- Swinging arm on the right of a serving robot; it joins a hub motor and a front castor so that both stay on the floor.
- Datum: floor under the drive axle, middle of the robot; front -y, right -x, mm.
- Pivot at y -58, z 160: a sleeve with a 12 mm pilot, 4.4 long, clamped by an M8 bolt. It swings 3.7 degrees nose up and 4.2 down.
- Hub motor's shaft at y 0, z 86: 16 mm with level flats 14 apart; shoulder at x -136, thin M16 nut inside.
- Castor plate, 50 square, top at z 80, centred at (-51.5, -141), four M5 on a 38 pitch.
- Chassis underside: z 100. Its edge lies at x -128 as far back as y 51, save for a notch in to x -94 between y -24 and 24, which clears the shaft and its nut, and at x -143 behind y 51. Rubber stops hang to z 90 at (-100, -135) and (-134, 60).
- A light board lies ahead, from radius 187, at z 93 to 95.
- Static load: 140 N on the wheel, 96 N on the castor. Count sill knocks as eight times that.
- Wet floors. 2,000 a year.

The wheel and pivot want an upright plate, and the castor a level one well inboard. One bent plate gives both without a weld, so it is laser cut and folded from 4.76 mm steel, then tapped, reamed and zinc plated.

The castor's load acts about 82 mm inside the plate: 96 × 0.082 = 7.9 N m. On the 75 mm bend that is 28 MPa, or 224 in a knock. Round the arch behind the bend it concentrates, by my estimate to about 315 MPa. S235 would yield there; S355 would hold, with the 30 mm radius that I give the arch and a full plate round the pivot.

The wheel's load acts about 51 mm outside the plate: 140 × 0.051 = 7.1 N m, or 57 in a knock. It crosses the neck between the arch and the rear edge, which is 40 mm wide and lies aslant, so that 49 N m bend it and 29 twist it: 325 MPa, and 104 in shear, or about 370 together. S355 yields at 355 and would miss this knock by about 5%, so I use S500MC, which yields at 500, about 35% above the knock, and takes the 9 mm bend.

The shaft's hole has two flats, 14.2 apart, that take the motor's torque. The plate is thicker than the pilot is long, so the bolt clamps the plate. A tail under the rear stop ends the swing one way, and the castor's platform the other. The platform's front outer corner is cut back, so that it rises behind the light board.

CAD program (build123d, mm):

```python
"""Rocker right."""

import functools
from build123d import *

STEEL_T = 3.04
PLATE_T = 4.76  # S500MC; S355 would yield at the neck behind the arch
FLOOR_Z = 100
CASTOR_H = 80
BLOCK_L = 80
FLOOR_TOP = FLOOR_Z + STEEL_T
DECK_Z = FLOOR_TOP + BLOCK_L
BASE_R = 211.5
WHEEL_D = 172
AXLE_D = 16
AXLE_FLATS = 14
AXLE_Z = WHEEL_D / 2
AXLE_PLAY = 0.2
FRONT_CASTOR, REAR_CASTOR = (51.5, -141), (54, 147.5)  # middles of the left castors' plates
CASTOR_PLATE = 50
CASTOR_PITCH = 38
PIVOT_Y = -58
PIVOT_Z = 160
ROCKER_X, ROCKER_BEND, ROCKER_TAIL = 136, (-145, -70), (66, 81)  # its outer face, the ends of its bend, and the end and top of its tail
ROCKER_ARCH, ROCKER_CROWN, ROCKER_ROUND = (-28, 124), (-18, 178), 30  # rear end and height of the arch behind its bend, and of its top edge; their radius
PILOT_D = 12


def pair(*points):
    """The points and their mirror images in x."""
    return [(side * p[0], *p[1:]) for p in points for side in (1, -1)]


def four(point):
    return pair(point, (point[0], -point[1]))


def grid(centre, pitch):
    return [(centre[0] + x, centre[1] + y) for x, y in four((pitch[0] / 2, pitch[1] / 2))]


def holes(points, diameter):
    """Round holes in the sketch that is open."""
    with Locations(*points):
        Circle(diameter / 2, mode=Mode.SUBTRACT)


def strip(corners, thick, radius):
    """The section of a bent sheet: its underside runs through the corners, and the metal lies to their left."""
    points = [Vector(c) for c in corners]
    lefts = [Vector(a.Y - b.Y, b.X - a.X).normalized() for a, b in zip(points, points[1:])]
    mitres = [lefts[0], *((a + b) / (1 + a.dot(b)) for a, b in zip(lefts, lefts[1:])), lefts[-1]]
    uppers = [p + m * thick for p, m in zip(points, mitres)]
    with BuildSketch() as section:
        Polygon(*points, *reversed(uppers), align=None)
        for k, (a, b) in enumerate(zip(lefts, lefts[1:]), 1):
            inner, outer = (uppers[k], points[k]) if a.cross(b).Z > 0 else (points[k], uppers[k])
            fillet(section.vertices().sort_by_distance(inner)[0], radius)
            fillet(section.vertices().sort_by_distance(outer)[0], radius + thick)
    return section.sketch


CASTORS = pair(FRONT_CASTOR, REAR_CASTOR)
CASTOR_SCREWS = [grid(at, (CASTOR_PITCH, CASTOR_PITCH)) for at in CASTORS]
ROCKER_IN = ROCKER_X - PLATE_T
ROCKER_FOLD = ([(0, CASTOR_H), (ROCKER_X, CASTOR_H), (ROCKER_X, DECK_Z)], PLATE_T, 1.9 * PLATE_T)


@functools.cache
def make_rocker_left():
    """A side plate for the pivot and the hub motor, with a platform bent inward for the castor. A wide arch leads the castor's knocks round to the pivot."""
    (front, rear), (tail_y, tail_z), (x, y), seat = ROCKER_BEND, ROCKER_TAIL, FRONT_CASTOR, CASTOR_PLATE / 2
    knee, arch, crown = CASTOR_H + PLATE_T + ROCKER_FOLD[2], ROCKER_ARCH[1], ROCKER_CROWN[1]
    nose = x + CASTOR_PITCH / 2  # from here the platform falls back, so that it swings up behind the light board
    platform = [(x - seat, y + seat), (x - seat, y - seat), (nose, y - seat), (ROCKER_X - 26, front), (ROCKER_X + 1, front), (ROCKER_X + 1, rear), (ROCKER_X - 26, rear)]
    side = [(front, knee), (rear, knee), (rear, arch), ROCKER_ARCH, (-22, AXLE_Z - 24), (tail_y, tail_z - 12), (tail_y, tail_z), (tail_y - 26, tail_z), ROCKER_CROWN, (front, crown)]
    with BuildSketch() as double_d:  # takes the flats of the hub motor's 16 mm axle
        with Locations((0, AXLE_Z)):
            Circle((AXLE_D + AXLE_PLAY) / 2)
            Rectangle(2 * AXLE_D, AXLE_FLATS + AXLE_PLAY, mode=Mode.INTERSECT)
    with BuildPart() as rocker:
        with BuildSketch(Plane.XZ):
            add(strip(*ROCKER_FOLD))
        extrude(amount=BASE_R)
        with BuildSketch() as plan:
            Polygon(*platform, align=None)
            fillet(plan.vertices().filter_by(lambda v: v.X < ROCKER_X), 6)
            holes(CASTOR_SCREWS[0], 5)
        extrude(amount=knee, mode=Mode.INTERSECT)
        with BuildSketch(Plane.YZ.offset(ROCKER_IN)) as outline:
            Polygon(*side, align=None)
            for corner, radius in ((2, ROCKER_ROUND), (3, 12), (4, 20), (5, 4), (6, 3), (7, 16), (8, ROCKER_ROUND), (9, ROCKER_ROUND)):
                fillet(outline.vertices().sort_by_distance((*side[corner], 0))[0], radius)
            holes([(PIVOT_Y, PIVOT_Z)], PILOT_D)
            add(double_d.sketch, mode=Mode.SUBTRACT)
        extrude(amount=PLATE_T)
    return rocker.part


with BuildPart() as rocker:
    add(mirror(make_rocker_left(), about=Plane.YZ, mode=Mode.PRIVATE))

result = rocker.part
```
